- The beam is the top of a rover's rocker: it joins a front and a rear wheel leg, and swings about a pivot above its middle.
- Datum: the middle of the beam, on its centreline.
- Legs: 38.1 mm square tube of 6061-T6. Their centrelines meet the beam's at 290 mm each way, and run down and outward at 33 degrees from vertical.
- Pivot plates: one on each side, 38.1 mm apart, held by horizontal M6 bolts at ±24 mm through both plates and the beam.
- Load: up to 260 N upward at one wheel, 432 mm from the middle, with the tyre 84 mm outside the beam.
- Two wheel leads of 4.5 mm enter from below near the middle, through a rubber grommet made for a 12 mm hole, and run inside to the legs.
- The left and right rockers should take the same piece.
- Used in dust and rain; two a year.

A closed section suits a load that both bends and twists, and it hides the leads. Square tube of 38.1 x 2.4 mm in 6061-T6 matches the legs and fills the gap between the pivot plates.

The ends are sawn 28.5 degrees off square, half the 57 degrees by which the leg turns off the beam's line, so two equal sections meet at the knee for welding. The length is 580 mm on the centreline.

Across the beam at ±24 mm run 11.2 mm holes for welded sleeves, so the M6 bolts clamp the plates without squeezing the tube. They lie at mid-height, where bending is least.

Leads enter by a 12 mm hole underneath, 70 mm from the middle. There is one on each side of the middle, so the beam fits either rocker. This is the most stressed section: 260 × 0.362 = 94 N m on about 2.9 cm³ is 32 MPa. The weakest is at the sleeves, where welding softens the tube to a yield of about 110 MPa: 260 × 0.408 = 106 N m on about 3.7 cm³ is 29 MPa, about a quarter of that, which leaves room for shocks.

The part in build123d (millimetres):

```python
"""Rocker beam, drawn about its middle: x runs along it and y points up."""

from math import radians, tan
from build123d import *

TUBE, TUBE_WALL, TUBE_R = 38.1, 2.4, 3
SLEEVES = {5: (9.525, 9.6), 6: (11.112, 11.2), 8: (14.287, 14.5), 12: (22.225, 22.5)}  # welded through a tube wherever a screw or pin crosses it: bar, hole
BEAM_Z = -66
KNEE_X = 290
LEG_SPLAY = 33
MITRE = (90 - LEG_SPLAY) / 2
APEX_BOLTS = [(-24, BEAM_Z), (24, BEAM_Z)]
LEAD_X, LEAD_D = 70, 12  # the wheel leads enter the beam here
DOWN = (Align.CENTER, Align.CENTER, Align.MAX)
Y = Vector(0, 1, 0)
Z = Vector(0, 0, 1)


def at(x, y, z, way=Z, across=None):
    """A place whose z points along way."""
    return Plane((x, y, z), x_dir=across, z_dir=way).location


def drilled(d, depth, places):
    with Locations(*places):
        Cylinder(d / 2, depth, align=DOWN, mode=Mode.SUBTRACT)


def through(d, points, z=200):
    drilled(d, 2 * z, [(x, y, z) for x, y in points])


def square_tube(length, start=0, end=0):
    """Along x about the origin; a mitre moves its end by tan(angle) x y."""
    with BuildSketch(Plane.YZ) as section:
        RectangleRounded(TUBE, TUBE, TUBE_R)
        RectangleRounded(TUBE - 2 * TUBE_WALL, TUBE - 2 * TUBE_WALL, TUBE_R - TUBE_WALL, mode=Mode.SUBTRACT)
    extrude(section.sketch, length / 2 + TUBE, both=True)
    for side, angle in ((-1, start), (1, end)):
        split(bisect_by=Plane((side * length / 2, 0, 0), z_dir=Vector(-1, tan(radians(angle)), 0) * side))


with BuildPart() as beam:
    square_tube(2 * KNEE_X, -MITRE, MITRE)
    through(SLEEVES[6][1], [(x, 0) for x, _ in APEX_BOLTS])
    drilled(LEAD_D, 2 * TUBE_WALL, [at(x, -TUBE / 2, 0, -Y) for x in (-LEAD_X, LEAD_X)])

result = beam.part
```
